Please design the contact that grips one chip lead in a programming socket. Sizes in mm: y from the socket's middle, z from the board's top.

The lead's foot lies unsupported at z 11.3, is 0.20 to 0.33 thick and ends at y 5.0 to 5.325. The tip must clear it when open and press with 0.15 N or more when closed. With no chip, a sill at z 11.2, y 4.1 to 4.6, stops the tip.

A cam opens it: its face runs from y 9.7, z 12.1 to y 11.3, z 15.0 and descends 3. The base has a slot 0.45 wide, floor at z 2.5, 0.9 thick, y 2.8 to 11.5, with a 0.4 x 0.8 hole at y 7.62. The board below has a 0.8 solder hole there and is 1.6 thick.

Life 10,000 openings, from -40 to 105 °C, 50 milliohms at most. The shop can't harden metal. 200,000 a year.

At 200,000 a year, a flat blank from a progressive die suits this contact. Without hardening, the strip must arrive springy: phosphor bronze in spring temper, 0.3 mm thick, then gold plated.

The spring is rooted at y 11.7, low and far outboard, so a swing of about 10 degrees moves the tip 1.4 mm out and 1.2 mm up, past the longest lead. An arch and a reversed bow, 0.36 to 0.44 mm wide, spread the bending. I estimate 0.44% strain fully open, against 0.5% that the strip springs back from, and 0.23 to 0.30 N on the lead; both need testing, as do fatigue, the force left after long heat at 105 °C and the grip on the shortest leads.

A separate arm, 0.45 mm wide with a 0.6 mm head, carries the lead from below. It stands about 0.26 mm from the tip, room for a punch. The tip is stamped 0.2 mm below the sill, so it rests preloaded. Barbs 1.0 mm across grip the 0.8 hole above a pointed tail.

The part in OpenSCAD (millimetres):

```openscad
// Inner contact.

$fn = 96;

PRESS = 0.2;
BASE_Z = 1.6;
FLOOR_Z = 2.5;  // floor of the contact slots
SLOT_Y = 2.8;
FLOOR_Y = 11.5;
SEAT_TOP = 11.3;
LEAD_Z = SEAT_TOP;  // underside of the lead's foot
SILL_Z = 11.2;
CONTACT_T = 0.3;
ANCHOR_Y = 12.25;
ANCHOR_TOP = 3.3;
SHOULDER_Z = 3.9;
TAIL_ROWS = [7.62, 10.16];
TAIL_W = 0.45;
TAIL_L = 3;
SHANK_W = 0.8;
// the contact's spring
LOOP_Y = 11.7;
LOOP_Z = 6.7;
LOOP_W = 0.36;
ROOT_W = 0.44;
ARCH_R = 0.9;
ARCH_ANGLE = 150;
// its inner bow, wider for an even stress
SLANT_L = 2.6;
BOW_R = 1.4;
BOW_W = 0.43;
// the support arm's head carries the lead; a punch's width behind the tip
ANVIL_Y = 4.75;
ANVIL_W = 0.6;
ARM_W = 0.45;
ROCKER_Z = 8.8;
LEVER_Y = 10.2;
LEVER_Z = 11.95;
LEVER_R = 0.35;
PRELOAD = 0.2;
TIP_Y = 4.12;
TIP_W = 0.33;
TIP_Z = SILL_Z - PRELOAD;
HOOK_UNDER = [[4.55, 11.45], [5.15, 11.85], [5.6, 11.85]];
HOOK_OVER = [[6.1, 11.9], [5.8, 12.3], [5.05, 12.3], [4.2, 11.65]];
ROCKER_UNDER = [[8.9, 8], [10.2, 8.7], [11.4, 9]];
ROCKER_OVER = [[10.3, 9.45], [8.85, 8.7], [6.6, 9.55]];
eps = 0.01;

// Corners of an outline, from those of its right half.
function symmetric(half) =
    concat(half, [for (i = [len(half) - 1 : -1 : 0]) [-half[i][0], half[i][1]]]);

// Points of an arc about c, from angle a to angle b.
function arc(c, r, a, b) =
    let (n = ceil($fn * abs(b - a) / 360))
    [for (i = [0 : n]) let (t = a + (b - a) * i / n) c + r * [cos(t), sin(t)]];

tail_y = TAIL_ROWS[0];

// middle line of the spring
arch_end = [cos(ARCH_ANGLE), sin(ARCH_ANGLE)];
slant_dir = [-sin(ARCH_ANGLE), cos(ARCH_ANGLE)];
arch_centre = [LOOP_Y - ARCH_R, LOOP_Z];
bow_centre = arch_centre + (ARCH_R + BOW_R) * arch_end + SLANT_L * slant_dir;
bow_start = ARCH_ANGLE - 180;
neck = bow_centre - [BOW_R, 0];
inside = neck[0] - BOW_W / 2;
outside = neck[0] + BOW_W / 2;

// Fills the inner corner p, between its edges towards a and b, with a fillet.
module corner_fillet(p, a, b, r) {
    u = (a - p) / norm(a - p);
    v = (b - p) / norm(b - p);
    m = (u + v) / norm(u + v);
    half = acos(u * v) / 2;
    facing = atan2(-m[1], -m[0]);
    polygon(concat([p - m * eps],
                   arc(p + m * r / sin(half), r, facing - 90 + half, facing + 90 - half)));
}

module round_inner(r) {
    offset(r = -r) offset(delta = r) children();
}

module round_outer(r) {
    offset(r = r) offset(delta = -r) children();
}

// hooked tip inboard, lever outboard
module rocker() {
    polygon(concat(
        [[TIP_Y, TIP_Z], [TIP_Y + TIP_W, TIP_Z]],
        HOOK_UNDER,
        [[inside, ROCKER_Z], [inside, neck[1]], [outside, neck[1]], [outside, ROCKER_Z]],
        ROCKER_UNDER,
        [[LEVER_Y + LEVER_R, LEVER_Z], [LEVER_Y - LEVER_R, LEVER_Z]],
        ROCKER_OVER,
        HOOK_OVER));
    corner_fillet([outside, ROCKER_Z], [outside, neck[1]], ROCKER_UNDER[0], 0.5);
    translate([LEVER_Y, LEVER_Z]) circle(LEVER_R);
}

// both legs taper toward the arch
module spring() {
    polygon(concat(
        [[LOOP_Y + ROOT_W / 2, ANCHOR_TOP - eps], [LOOP_Y + ROOT_W / 2, ANCHOR_TOP]],
        arc(arch_centre, ARCH_R + LOOP_W / 2, 0, ARCH_ANGLE),
        arc(bow_centre, BOW_R - BOW_W / 2, bow_start, -180),
        [[outside, neck[1] + eps], [inside, neck[1] + eps]],
        arc(bow_centre, BOW_R + BOW_W / 2, -180, bow_start),
        arc(arch_centre, ARCH_R - LOOP_W / 2, ARCH_ANGLE, 0),
        [[LOOP_Y - ROOT_W / 2, ANCHOR_TOP], [LOOP_Y - ROOT_W / 2, ANCHOR_TOP - eps]]));
    corner_fillet([LOOP_Y - ROOT_W / 2, ANCHOR_TOP], [SLOT_Y, ANCHOR_TOP],
                  [LOOP_Y - LOOP_W / 2, LOOP_Z], 1.1);
}

// Anchor, hooked over the edge of the slot's floor; a comb presses it in by the shoulders at its two ends
module anchor() {
    polygon([[SLOT_Y + 0.1, FLOOR_Z], [FLOOR_Y + 0.15, FLOOR_Z], [FLOOR_Y + 0.15, BASE_Z],
             [ANCHOR_Y, BASE_Z], [ANCHOR_Y, SHOULDER_Z], [LOOP_Y, SHOULDER_Z],
             [LOOP_Y, ANCHOR_TOP], [SLOT_Y + 0.1, ANCHOR_TOP]]);
}

// support arm with its anvil
module support_arm() {
    translate([ANVIL_Y, 0])
        polygon([[0, FLOOR_Z + eps], [ARM_W, FLOOR_Z + eps], [ARM_W, LEAD_Z - 1.2],
                 [ANVIL_W, LEAD_Z - 0.25], [ANVIL_W, LEAD_Z], [0, LEAD_Z]]);
}

// pointed solder tail
module tail() {
    translate([tail_y, 0])
        polygon(symmetric([[0.14, -TAIL_L], [TAIL_W / 2, 0.5 - TAIL_L],
                           [TAIL_W / 2, FLOOR_Z + eps]]));
}

// barbed shank
module shank() {
    translate([tail_y, BASE_Z])
        polygon(symmetric([[TAIL_W / 2, -0.4], [(SHANK_W + PRESS) / 2, 0.35],
                           [SHANK_W / 2, 0.45], [SHANK_W / 2, FLOOR_Z - BASE_Z + eps]]));
}

module blank() {
    round_outer(CONTACT_T / 2) {
        // the narrow gap between the hooked tip and the anvil stays open
        round_inner(CONTACT_T / 2) rocker();
        round_inner(CONTACT_T / 2) {
            spring();
            anchor();
            support_arm();
            tail();
        }
    }
    shank();
}

rotate([90, 0, 90])
    linear_extrude(height = CONTACT_T, center = true)
        blank();
```
